A hoverboard's tilt sensor board hangs below an axle clamp and must follow the frame's tilt without wobble. Depths are from the frame's underside, x from the hoverboard's middle. The frame has M4 threads at (180, ±72.5) and (217, ±72.5), and ends at x = 225. The sensor board, 46 x 104 mm, lies at depth 27 with holes for 2.9 mm tapping screws at (180, ±29) and (216, ±29). Its two light gates, 6.4 x 13 mm and 10.5 mm high, point up at (198, ±44), where rubber flags come down through 38 mm rings that are 6 mm deep. Between them the clamp is 49 mm wide, with bolt heads down to 20.5 mm from x = 187.5 to 221.5, and the axle runs out along x. 200,000 a year.

The board has to hang under a clamp that fills the middle, so the carrier is a bridge. Injection moulding in ABS makes hood, feet and screw posts in one shot.

The hood has walls about 2 mm thick, 1.7 mm at the bend in its sloping sides, that lean inward toward its floor at depth 24, which stiffens it and lets it leave the mould. Feet 2.5 mm thick spread to the four frame screws, 145 mm apart across the axle against the board's 104 mm, which steadies it. An arch 51 to 53 mm wide through both end walls lets the axle and clamp pass. The bolt heads clear the plastic by at least 0.8 mm.

Four posts stand 3 mm below the floor and hold the sensor board at depth 27. They also rise inside the hood, which gives the tapping screws 8.5 mm of depth. The two posts at x = 180 stand only 0.4 to 0.6 mm from the end wall, and mould steel as thin as that wouldn't last. So a web 4 mm wide and as high as the post joins each to that wall, and the steel beside it is at least 1.1 mm thick. Two openings of 12 x 16 mm let the light gates reach up to the flags, with at least 1.5 mm free on every side.

CAD program (build123d, mm):

```python
"""Sensor carrier. A bridge under the axle clamp and the flags' rings.

z = 0 is the frame's underside, and z points up: a depth of 24 is z = -24.
"""

import math
from build123d import *

DRAFT = 1.5
TRIGGER = (198, 44)
CARRIER_SCREWS = [(180, 72.5), (217, 72.5)]
FOOT_THICK = 2.5
CARRIER_Z = -24
SENSOR_Z = -27
SENSOR_SCREWS = [(180, 29), (216, 29)]


def both(*places):
    """The places on both sides of the middle line."""
    return [(p[0], side * p[1], *(side * v for v in p[2:])) for p in places for side in (1, -1)]


def block(x, y, z):
    """A box between limits; a single number stands for that much either side."""
    (x0, x1), (y0, y1), (z0, z1) = (sorted(v) if isinstance(v, tuple) else (-v, v) for v in (x, y, z))
    return Solid.make_box(x1 - x0, y1 - y0, z1 - z0, Plane((x0, y0, z0)))


def pins(places, d, tip, root, draft=DRAFT):
    """Round bosses or cored holes along z, d across at the tip and thicker toward the root."""
    length = abs(root - tip)
    planes = [Plane((p[0], p[1], tip), x_dir=(0.8, 0.6, 0), z_dir=(0, 0, root - tip)) for p in places]
    if not draft:
        return [Solid.make_cylinder(d / 2, length, plane) for plane in planes]
    return [Solid.make_cone(d / 2, d / 2 + length * math.tan(math.radians(draft)), length, plane) for plane in planes]


def drafted(sketch, root, tip, draft=DRAFT):
    """The sketch, drawn at its root, narrowing along z to its tip."""
    solids = [Solid.extrude_taper(face, (0, 0, abs(tip - root)), draft) for face in sketch.faces()]
    return [Pos(0, 0, root) * (s if tip > root else s.mirror(Plane.XY)) for s in solids]


def carrier_hood(shrink):
    rims = [(0.1 * bool(shrink), 49, 133), (-8, 48.6, 132), (CARRIER_Z + shrink, 47.8, 112 + 0.6 * shrink)]
    return Solid.make_loft([Pos(TRIGGER[0] + 0.5, 0, z) * Wire.make_rect(w - 2 * shrink, h - 2 * shrink) for z, w, h in rims], ruled=True)


def carrier_arch():
    with BuildPart() as opening:
        with BuildSketch(Plane.YZ.offset(150)):
            Polygon((-26.5, 1), (-25.5, CARRIER_Z + 2.7), (25.5, CARRIER_Z + 2.7), (26.5, 1), align=None)
        extrude(amount=100)
    return opening.part


def carrier_openings():
    with BuildPart() as openings:
        add([block((x - 6, x + 6), (y - 8, y + 8), (CARRIER_Z - 1, CARRIER_Z + 2.5)) for x, y in both(TRIGGER)])
        add(pins(both(*CARRIER_SCREWS), 4.5, 0, -4, 0) + pins(both(*SENSOR_SCREWS), 2.3, CARRIER_Z + 5.5, SENSOR_Z - 1, 0.5))
    return openings.part


with BuildPart() as carrier:
    add(carrier_hood(0))
    with BuildSketch(mode=Mode.PRIVATE) as feet:
        with Locations((TRIGGER[0] + 0.5, 0)):
            RectangleRounded(47, 2 * CARRIER_SCREWS[0][1] + 9, 4)
    add(drafted(feet.sketch, 0, -FOOT_THICK))
    add(carrier_hood(2), mode=Mode.SUBTRACT)
    add(pins(both(*SENSOR_SCREWS), 5.8, SENSOR_Z, CARRIER_Z + 1) + pins(both(*SENSOR_SCREWS), 5.8, CARRIER_Z + 5.5, CARRIER_Z + 1))
    # webs fill the gap between the posts at x = 180 and the end wall, too narrow for the mould's steel
    with BuildSketch(mode=Mode.PRIVATE) as webs:
        with Locations(both((SENSOR_SCREWS[0][0] - 2.3, SENSOR_SCREWS[0][1]))):
            Rectangle(4.6, 4)
    add(drafted(webs.sketch, CARRIER_Z + 1, CARRIER_Z + 5.5))
    add(carrier_arch(), mode=Mode.SUBTRACT)
    add(carrier_openings(), mode=Mode.SUBTRACT)

result = carrier.part
```
